Design the worm for a 20:1 joint gearbox; ten a year. It drives a throated phosphor bronze wheel of 40 teeth, normal module 1.5, 20° pressure angle, right-handed, cut for a 16 mm worm pitch diameter at 38 mm centres. The wheel's tip radius at mid-width is 31.5 mm.

Measure along the worm from the mesh's middle. On each side a thrust bearing, 8 × 16 × 5, starts at 18 mm, and a radial bearing of the same size sits from 24 to 29. On the drive side a coupling with an 8 mm bore covers 44 to 56 mm and clamps with two set screws, in line. The worm is screwed in through the wheel, along a 20 mm bore.

It carries 1.74 N m at up to 800 rpm. When the clutch slips at 41 N m, the thrust is about 1.35 kN, either way. It runs in grease.

Forty teeth at 20:1 mean two starts. The lead is 9.6 mm and the lead angle 10.8°, which is steep enough for fair efficiency. Sliding on bronze wants a hard, smooth flank, so I turn and thread it from 16MnCr5 bar, case-harden the thread, grind the journals, then lap and polish the flanks.

The tip diameter is 19 mm and clears the 20 mm bore. At mid-width the wheel's tips enter that cylinder up to 13.4 mm either side of the middle, so the thread runs to 14 mm, with its ends chamfered. Beyond it a 12 mm neck, just under the root, ends at 18 mm as the thrust shoulder: 1,350 N on 63 mm² is 21 MPa. The journals are 8.006 mm for a light press in the bearings. Past the drive-side bearing the shaft drops to 7.98 mm so that the coupling slides on. A flat 0.6 mm deep over the last 12 mm takes the set screws.

CAD program (build123d, mm):

```python
"""Worm. Two starts, right-handed. A tooth faces +X at its middle."""

import math
from build123d import *

MODULE = 1.5
STARTS = 2
PRESSURE_ANGLE = 20
WORM_PITCH_R = 8
BACKLASH = 0.15
LEAD_ANGLE = math.degrees(math.asin(STARTS * MODULE / (2 * WORM_PITCH_R)))
LEAD = STARTS * math.pi * MODULE / math.cos(math.radians(LEAD_ANGLE))
WORM_TIP_R, WORM_ROOT_R = WORM_PITCH_R + MODULE, WORM_PITCH_R - 1.25 * MODULE
AXIAL_FLANK = math.tan(math.radians(PRESSURE_ANGLE))
WORM_ROOT_WIDTH = LEAD / STARTS / 2 - 2.5 * MODULE * AXIAL_FLANK + BACKLASH
THREAD_END, SHOULDER, WORM_SEAT, WORM_TOP = 14, 18, 29, 56  # along the worm, from its middle
JOURNAL, STUB, FLAT_DEPTH = 8.006, 7.98, 0.6  # k5 for 688 bearings; the stub slides into the coupling
COUPLING_ON = 12
UP = (Align.CENTER, Align.CENTER, Align.MIN)


def chamfered(profile):
    """The corners of a profile; one with a third number is chamfered by that much."""
    corners = []
    for before, (r, z, *size), after in zip(profile[-1:] + profile[:-1], profile, profile[1:] + profile[:1]):
        here = Vector(r, z)
        corners += [tuple(here + (Vector(*end[:2]) - here).normalized() * size[0])[:2] for end in (before, after)] if size else [(r, z)]
    return corners


def polygon(corners, plane=Plane.XY, radius=0):
    with BuildSketch(plane) as sketch:
        with BuildLine():
            Polyline(*corners, close=True)
        make_face()
        if radius:
            fillet(sketch.vertices(), radius)
    return sketch.sketch


def half_section(profile):
    return polygon(chamfered(profile), Plane.XZ)


WORM_PROFILE = [(0, -WORM_SEAT), (JOURNAL / 2, -WORM_SEAT, 0.5), (JOURNAL / 2, -SHOULDER), (6, -SHOULDER), (6, -THREAD_END), (WORM_TIP_R, -THREAD_END, 1.5), (WORM_TIP_R, THREAD_END, 1.5),
                (6, THREAD_END), (6, SHOULDER), (JOURNAL / 2, SHOULDER), (JOURNAL / 2, WORM_SEAT + 1), (STUB / 2, WORM_SEAT + 1), (STUB / 2, WORM_TOP, 0.5), (0, WORM_TOP)]

# Its hardened flanks are lapped and polished, where a gear maker would grind them
root, wide = WORM_ROOT_WIDTH / 2, WORM_ROOT_WIDTH / 2 + (WORM_TIP_R + 0.3 - WORM_ROOT_R) * AXIAL_FLANK
with BuildPart() as turn:
    section = polygon([(WORM_ROOT_R, -root), (WORM_TIP_R + 0.3, -wide), (WORM_TIP_R + 0.3, wide), (WORM_ROOT_R, root)], Plane.XZ)
    sweep(section, Edge.make_helix(LEAD, LEAD, WORM_PITCH_R), is_frenet=True)
with BuildPart() as worm:
    revolve(half_section(WORM_PROFILE), Axis.Z)
    for k in range(-2, 2):
        for start in range(STARTS):
            add(Pos(0, 0, k * LEAD) * Rot(0, 0, 90 + 360 / STARTS * start) * turn.part, mode=Mode.SUBTRACT)
    with Locations((0, -STUB / 2 + FLAT_DEPTH - 1, WORM_TOP - COUPLING_ON)):
        Box(STUB, 2, COUPLING_ON, align=UP, mode=Mode.SUBTRACT)

result = worm.part
```
